The robot confuses its opponent's infrared sensors with two decoy flags, and this is one of them. It should reflect well and offer at least 40 cm².

It is bonded to the front of a steel arm 4 mm wide, whose centre line stands 5.5 mm from the robot's middle plane when raised. The arm offers 83 mm of length for the bond, and the flag may pass its tip by 20 mm.

Raised, the flag must stay between the middle plane and 49 mm to the side. Lowered, the arm lies level, 60 mm above the ring, and the flag hangs from it without touching the ring.

A small servo swings it through 90° in 0.2 s, so it should weigh 3 g at most and not flutter. It gets rammed. 400 a year.

White PET film reflects infrared, takes knocks without cracking and needs no tooling beyond a cutting file and a form to curl it on. At 0.3 mm the flag weighs about 2 g.

It is 102 mm tall, which uses the arm's bond length and runs about 18 mm past the tip. Along the film it measures 6 + 40.6 mm, so the area is about 47.5 cm².

The first 6 mm stay flat, which covers the 4 mm arm and gives the bond an even seat. From there the film curls forward at a radius of 133 mm through 17.5°, so its outer edge stands 6 mm ahead. The curve stiffens thin film that would flutter if it were flat.

Curled, the flag is 46 mm wide. That leaves 3 mm of the 49 mm for a gap at the middle and for play in the drive. Lowered, it hangs about 42 mm below the arm's pivot, well clear of the ring.

The part in OpenSCAD (millimetres):

```openscad
// Flag. Origin amid the inner edge, on the back; the film runs along x and curls toward +z, the front.

$fn = 720;

FLAG_H = 102;
FLAG_T = 0.3;
FLAG_FLAT = 6;
FLAG_CURL_R = 133;
FLAG_CURL = 17.5;

// Points of an arc about c, from angle start through sweep
function arc(c, r, start, sweep) =
    let (n = ceil($fn * abs(sweep) / 360))
    [for (i = [0:n]) c + r * [cos(start + sweep * i / n), sin(start + sweep * i / n)]];

module flag() {
    centre = [FLAG_FLAT, FLAG_T + FLAG_CURL_R];
    back = arc(centre, FLAG_CURL_R + FLAG_T, -90, FLAG_CURL);
    front = arc(centre, FLAG_CURL_R, -90 + FLAG_CURL, -FLAG_CURL);

    rotate([90, 0, 0])
        linear_extrude(height = FLAG_H, center = true)
            polygon(concat([[0, 0]], back, front, [[0, FLAG_T]]));
}

flag();
```
